- Keeps the tool plate of an air cylinder straight over a 40 mm stroke; 10,000 a year, two per cylinder.
- Datum: the end face seated in the plate, distances measured down the rod.
- The plate covers the first 2 mm. An M5 screw enters this end by 8.5 mm and is tightened to 4 N m.
- Two bushes, bore 10 H7, each 10 mm long, start at 6 and 26 mm retracted, and at 46 and 66 mm extended. The rod must fill both throughout.
- Diametral play wanted: 0.04 to 0.055 mm.
- The cylinder's rear face lies at 78.5 mm retracted; the rod may not pass it. During tightening only this rear end can be reached.
- Side load: 13.5 N, half of the plate's 27 N, acting 7.5 mm beyond the datum face.
- Up to 500 mm/s, greased once at assembly, 0 to 50 °C.

The length has a narrow window. Extended, the far bush ends at 76 mm; retracted, the rear face is at 78.5 mm. At 77 mm, with a 0.5 mm chamfer, the rod fills the bush and stays 1.5 mm inside.

It is C45 bright bar with turned ends, ground centreless to 9.92 mm, then hard chromed and polished to 9.96 mm for a hard, smooth running surface. In a 10 H7 bush that gives the play asked for. Bending is small: 13.5 N × 58.5 mm to the outer bush's centre, over 95.8 mm³, is 8.2 MPa.

The plate end is tapped M5 for 11 mm, more than the screw needs. The other end has a broached hexagon socket, 4.05 mm across flats and 4 mm deep. A 4 mm key put in from the rear stops the rod turning while its screw is tightened, so the ground surface is never gripped.

CAD program (OpenSCAD, mm):

```openscad
// Guide rod.

$fn = 96;

STROKE = 40;
M5 = 5;
M5_CORE = 4.2;
M5_SINK = 5.6;
DRILL_POINT = 140;
// M5 for the plate's screw: depths of full thread and of drilling
ROD_THREAD = 11;
ROD_DRILL = 13.5;
GUIDE_D = 10;   // bore of the bushes; the rod is drawn as ground, 9.92, and is 9.96 once chromed
GUIDE_PLAY = 0.08;
GUIDE_L = STROKE + 37;
ROD_CHAMFER = 0.5;
// socket in the free end, for a 4 mm key
GUIDE_KEY = 4.05;
GUIDE_KEY_DEPTH = 4;
GUIDE_KEY_DRILL = 6;
eps = 0.01;

function point_length(d) = d / 2 / tan(DRILL_POINT / 2);

// A solid of revolution about z from [diameter, z] corners.
module turned(profile) {
    rotate_extrude()
        polygon([for (p = profile) [p[0] / 2, p[1]]]);
}

// A blind hole from z = 0 down, with the drill's point.
module drilling(d, depth) {
    turned([[0, eps], [d, eps], [d, -depth], [0, -depth - point_length(d)]]);
}

// A countersunk M5 hole from z = 0 down.
module tapping(thread, depth, point = point_length(M5_CORE)) {
    turned([[0, eps], [M5_SINK, eps], [M5_SINK, 0], [M5, (M5 - M5_SINK) / 2],
            [M5, -thread], [M5_CORE, -thread],
            [M5_CORE, -depth], [0, -depth - point]]);
}

// A round bar from z = 0 down, chamfered at both ends.
module bar(d, length, c) {
    turned([[0, 0], [d - 2 * c, 0], [d, -c],
            [d, -length + c], [d - 2 * c, -length], [0, -length]]);
}

module rod() {
    difference() {
        bar(GUIDE_D - GUIDE_PLAY, GUIDE_L, ROD_CHAMFER);
        tapping(ROD_THREAD, ROD_DRILL);
        // A key, put in from the body's rear, holds the rod while its screw is turned
        translate([0, 0, -GUIDE_L]) {
            mirror([0, 0, 1])
                drilling(M5_CORE, GUIDE_KEY_DRILL);
            translate([0, 0, -eps])
                cylinder(h = GUIDE_KEY_DEPTH + eps, d = GUIDE_KEY / cos(30), $fn = 6);
        }
    }
}

rod();
```
